- Closed cover that holds a small vibration motor against a flat carrier and keeps abrasive dust out. Twenty a year, two in each machine.
- Datum: centre of the mounting face; x along the shaft, z away from the face.
- Motor: flat-sided can 12 wide, 10 high, 20 long, 7 g. Its weight starts 0.8 mm ahead of the can, is 6 mm long and sweeps 8.7 mm across. Two pins stand 2.1 mm out of the can's tail at z 7.
- A round connector, 4.74 mm across, or a soft bush, 4.8 mm across, leaves the tail at z 7.
- Carrier: M2 threads in metal at (±18.6, 0) and (0, ±10.2). Screw washers are 4.5 mm across.
- A 1 mm sponge gasket under the rim is to be squeezed to 0.65 mm.
- Room: 12.5 mm above the face.
- Load: 6.5 N rotating at 200 Hz.
- Heat: 360 J a run in vacuum, from 120 °C; stay below 180 °C.

In vacuum the heat of a run has to go into metal, so the housing is 6061-T6. It weighs about 6 g. With the 7 g motor and its weight it holds about 9 J/K, so 360 J warm it by 40 K, to 160 °C.

Twenty a year are milled, first outside and then hollowed. The can's seat is 12.1 mm wide, 0.05 mm of play a side for bonding, with 1.35 mm walls and roof. The hollow runs on past the weight and leaves it at least 0.7 mm of end room at the rounded corners. With the weight inside, no shaft needs sealing.

The rim stops 0.65 mm short of the mounting face, which sets the gasket's squeeze, while four ears reach the face and bear on metal. Each ear is 2 mm thick between two 1 mm gussets, 5 mm apart to admit the washer. Total height is 12 mm. A 4.8 mm hole in the tail takes the connector.

The part in FreeCAD (millimetres):

```python
"""Motor housing."""

import FreeCAD as App
import Part
from FreeCAD import Vector
from math import cos, radians, sin, tan

M2_HOLE = 2.4
MILLED_R, ROUND_R = 1.6, 1  # inside corners, rounded edges
CAN_W = 12
CAN_H = 10
CAN_FRONT = 7
CAN_LENGTH = 20
HOUSING_H, HOUSING_HALF, HOUSING_W, HOUSING_END_W, HOUSING_WALL, HOUSING_NOSE, HOUSING_CORNER_R = 12, 15.9, 14.8, 12.8, 1.2, 1.5, 1.2
HOUSING_WIDE_FROM, HOUSING_WIDE_TO = -12.5, 7.5  # where the walls step out
CAN_PLAY, SEAT_PAST = 0.05, 0.7  # milled seat of the N30 can
CAN_SLIDE = 0.5  # the can drops in so far forward, its pins clear of the wall, and is pushed back to the seat's tail
GASKET_ROOM = 0.65
GASKET_BULGE = 0.5
HOUSING_SCREWS = [(18.6, 0), (-18.6, 0), (0, 10.2), (0, -10.2)]
EAR_T, EAR_W, EAR_REACH, GUSSET_T, GUSSET_H = 2, 7, 5.4, 1, 8
SOCKET_Z = 7
SOCKET_D = 4.8


def rounded(corners):
    """A face through (x, y) or (x, y, radius) corners."""
    points = [Vector(c[0], c[1], 0) for c in corners]
    bends = []
    for i, (x, y, *radius) in enumerate(corners):
        corner = points[i]
        if not radius:
            bends.append([corner])
            continue
        r = radius[0]
        back = (points[i - 1] - corner).normalize()
        ahead = (points[(i + 1) % len(points)] - corner).normalize()
        half = back.getAngle(ahead) / 2
        inward = (back + ahead).normalize()
        bends.append([corner + back * (r / tan(half)), corner + inward * (r / sin(half) - r), corner + ahead * (r / tan(half))])
    edges = []
    for i, bend in enumerate(bends):
        edges.append(Part.LineSegment(bends[i - 1][-1], bend[0]).toShape())
        if len(bend) == 3:
            edges.append(Part.Arc(*bend).toShape())
    return Part.Face(Part.Wire(edges))


def diagonal(corners, angle=45):
    """Corners (r, t) or (r, t, radius) on the diagonal at that angle, as x and y."""
    c, s = cos(radians(angle)), sin(radians(angle))
    return [(r * c - t * s, r * s + t * c, *radius) for r, t, *radius in corners]


CAN_TAIL = CAN_FRONT - CAN_LENGTH
SEAT_Z = GASKET_ROOM + CAN_H
EARS = [(0, HOUSING_HALF), (90, HOUSING_W / 2), (180, HOUSING_HALF), (270, HOUSING_W / 2)]  # angle, root
EAR_POCKET_W = EAR_W - 2 * GUSSET_T


def oblong(x0, x1, width):
    """A milled pocket along x."""
    return rounded([(x, y, MILLED_R) for x, y in ((x0, -width / 2), (x1, -width / 2), (x1, width / 2), (x0, width / 2))])


def wedge(corners, half_width):
    """A prism along y through (x, z) corners."""
    points = [Vector(x, -half_width, z) for x, z in corners]
    return Part.Face(Part.makePolygon(points + points[:1])).extrude(Vector(0, 2 * half_width, 0))


def housing_outline(ears=False):
    """The walls step out round the can."""
    side, end, step = HOUSING_W / 2, HOUSING_END_W / 2, (HOUSING_W - HOUSING_END_W) / 2

    def ear(angle, root):
        return diagonal([(root, -EAR_W / 2, MILLED_R), (root + EAR_REACH, -EAR_W / 2), (root + EAR_REACH, EAR_W / 2), (root, EAR_W / 2, MILLED_R)], angle) * ears

    flank = [
        (HOUSING_HALF, end, HOUSING_CORNER_R), (HOUSING_WIDE_TO + step, end, MILLED_R), (HOUSING_WIDE_TO, side, HOUSING_CORNER_R), *ear(*EARS[1]),
        (HOUSING_WIDE_FROM, side, HOUSING_CORNER_R), (HOUSING_WIDE_FROM - step, end, MILLED_R), (-HOUSING_HALF, end, HOUSING_CORNER_R),
    ]
    return rounded([*ear(*EARS[0]), *flank, *ear(*EARS[2]), *((x, -y, *radius) for x, y, *radius in flank[::-1])])


def housing_pockets():
    """The can's seat, and the room for the weight and the socket."""
    return [oblong(CAN_TAIL - SEAT_PAST, CAN_FRONT + CAN_SLIDE + SEAT_PAST, CAN_W + 2 * CAN_PLAY),
            oblong(HOUSING_WALL - HOUSING_HALF, HOUSING_HALF - HOUSING_WALL, HOUSING_END_W - 2 * HOUSING_WALL)]


housing = housing_outline(ears=True).extrude(Vector(0, 0, GUSSET_H))
for angle, root in EARS:
    slope = wedge([(root, GUSSET_H), (root + EAR_REACH, EAR_T), (root + EAR_REACH, GUSSET_H)], EAR_W)
    pocket = oblong(root, root + 2 * EAR_REACH, EAR_POCKET_W).extrude(Vector(0, 0, GUSSET_H))
    pocket.translate(Vector(0, 0, EAR_T))
    for tool in (slope, pocket):
        tool.rotate(Vector(0, 0, 0), Vector(0, 0, 1), angle)
        housing = housing.cut(tool)

upper = housing_outline().extrude(Vector(0, 0, HOUSING_H - GUSSET_H))
upper.translate(Vector(0, 0, GUSSET_H))
housing = housing.fuse(upper).removeSplitter()
housing = housing.makeFillet(ROUND_R, [e for e in housing.Edges if e.BoundBox.ZMin > HOUSING_H - 0.01])
housing = housing.cut(wedge([(HOUSING_HALF, HOUSING_H - HOUSING_NOSE), (HOUSING_HALF, HOUSING_H), (HOUSING_HALF - HOUSING_NOSE, HOUSING_H)], HOUSING_W))

for x, y in HOUSING_SCREWS:
    housing = housing.cut(Part.makeCylinder(M2_HOLE / 2, HOUSING_H, Vector(x, y, 0)))

gasket_x, gasket_y = HOUSING_HALF + GASKET_BULGE, HOUSING_W / 2 + GASKET_BULGE
housing = housing.cut(Part.makeBox(2 * gasket_x, 2 * gasket_y, GASKET_ROOM, Vector(-gasket_x, -gasket_y, 0)))
for pocket in housing_pockets():
    housing = housing.cut(pocket.extrude(Vector(0, 0, SEAT_Z)))
housing = housing.cut(Part.makeCylinder(SOCKET_D / 2, HOUSING_HALF, Vector(CAN_TAIL, 0, SOCKET_Z), Vector(-1, 0, 0)))

result = housing.removeSplitter()
Part.show(result)
```
